Two of these drive a robot's rubber tracks, one to a side, in grit and water; the year's need is 240. The track has 60 mm pitch, held by cords 9 mm deep in a 14 mm band, and a window for each tooth, 34 mm along the track and 15 mm across. One turn must move the track 900 mm. The hub has a 59.8 mm spigot, a 120 mm flange and eight M10 threads on a 96 mm circle. Torque is 265 N m rated and 660 N m at peak.

Grit wears the teeth, so the sprocket is cut from hardened 450 HB plate, and it stays flat so that the laser does all the shaping.

900 mm a turn means 15 teeth and a pitch radius of 143.2 mm on the cords. The rim under the band is therefore about 9 mm smaller, at 134 mm. The plate is 12 mm thick, which leaves 1.5 mm to each side of a window. The teeth taper from about 25 mm at the pitch line to a rounded tip with a flat of under 8 mm, so they enter and leave freely.

At peak, 4.6 kN on a single tooth, 9 mm above its root, gives 23 MPa on a root 30 mm wide, so wear and not strength governs. Six 38 mm holes take out 0.6 kg. A 60 mm bore centres the plate on the hub.

CAD program (CadQuery, mm):

```python
"""Sprocket."""

from math import pi
import cadquery as cq

CLEAR = {3: 3.4, 4: 4.5, 5: 5.5, 6: 6.6, 8: 9, 10: 11, 12: 13.5}  # ISO 273 medium
PLATE_T = 12
TRACK_PITCH = 60
CORD_DEPTH = 9
SPROCKET_TEETH = 15
TOOTH_H = 20
SPROCKET_PITCH_R = SPROCKET_TEETH * TRACK_PITCH / (2 * pi)
SPROCKET_R = SPROCKET_PITCH_R - CORD_DEPTH
HUB_PCD = 96

root, tip = SPROCKET_R - 0.2, SPROCKET_R + TOOTH_H

tooth = (
    cq.Workplane("XY")
    .polyline([
        (root - 4, -16), (SPROCKET_PITCH_R, -13), (tip, -6),
        (tip, 6), (SPROCKET_PITCH_R, 13), (root - 4, 16),
    ])
    .close()
    .extrude(PLATE_T)
)
tooth = tooth.edges("|Z").filter(lambda e: abs(e.Center().x - SPROCKET_PITCH_R) < 0.01).fillet(20)
tooth = tooth.edges("|Z").filter(lambda e: abs(e.Center().x - tip) < 0.01).fillet(4)

sprocket = cq.Workplane("XY").circle(root).extrude(PLATE_T)
for k in range(SPROCKET_TEETH):
    sprocket = sprocket.union(
        tooth.rotate((0, 0, 0), (0, 0, 1), 180 + 360 * k / SPROCKET_TEETH)
    )

sprocket = (
    sprocket.faces(">Z").workplane(origin=(0, 0, PLATE_T))
    .hole(60)
    .polarArray(98, 30, 360, 6).hole(2 * 19)
    .polarArray(HUB_PCD / 2, 22.5, 360, 8).hole(CLEAR[10])
)

result = sprocket
```
